The filler cap of an oil tank must not get lost, so a chain ties it to the pump. This small post joins chain to cap. It has to turn in the cap, because the cap makes over six turns while the chain stays where it is.

It is also the tank's only breather: as oil is pumped out, up to 260 cm3/min of air must get in through it. Coolant splashes from above.

Interfaces, from the top face of the cap:

- Cap: 2.5 mm thick here, with a 4.3 mm hole and a flat 12 mm across round it. Below the cap there is 6 mm of free height.
- Chain: a split ring of 14 mm, 1.2 mm thick, which must swing freely above the cap.

The load is only the cap's own weight, about 0.3 N, when it hangs open. Make 4,000 a year.

Two jobs share one small pin here: a swivel for the chain and an air inlet. It is turned from C360 brass bar, which cuts cleanly at this size and does not rust under coolant.

A 6 mm head stands on the cap, and a 4 mm pin passes through the 4.3 mm hole. The groove for a 3.2 mm E-clip ends 3.5 mm below the shoulder. With cap 2.5 mm and clip 0.6 mm thick, that leaves 0.4 mm of play, so the post turns freely but cannot come out.

The ring goes through a 2.5 mm cross hole, 4 mm above the cap. A 1.5 mm bore from below ends in that hole, and air enters there past the 1.2 mm ring. At 260 cm3/min through 1.77 mm2 the air moves at 2.5 m/s, which costs very little pressure. The bore does not go through the top, so coolant falling from above meets solid metal.

CAD program (CadQuery, mm):

```python
"""Cap post."""

import cadquery as cq

POST_D, POST_H, POST_EYE, POST_EYE_Z = 6, 7, 2.5, 4
VENT_D, VENT_L = 1.5, 9  # the tank breathes through the post and its eye
POST_PIN = 4
POST_END = -5
CLIP_D = 3.2
CLIP_Z = -2.8
CLIP_W = 0.7

r, pin, groove = POST_D / 2, POST_PIN / 2, CLIP_D / 2
post = (
    cq.Workplane("XZ")
    .polyline([(0, POST_H), (r - 1, POST_H), (r, POST_H - 1), (r, 0), (pin, 0), (pin, CLIP_Z), (groove, CLIP_Z),
               (groove, CLIP_Z - CLIP_W), (pin, CLIP_Z - CLIP_W), (pin, POST_END), (0, POST_END)])
    .close()
    .revolve(360, (0, 0, 0), (0, 1, 0))
)
eye = cq.Workplane("XZ", origin=(0, 0, POST_EYE_Z)).circle(POST_EYE / 2).extrude(POST_D, both=True)
vent = cq.Workplane("XY", origin=(0, 0, POST_END)).circle(VENT_D / 2).extrude(VENT_L)

result = post.cut(eye).cut(vent)
```
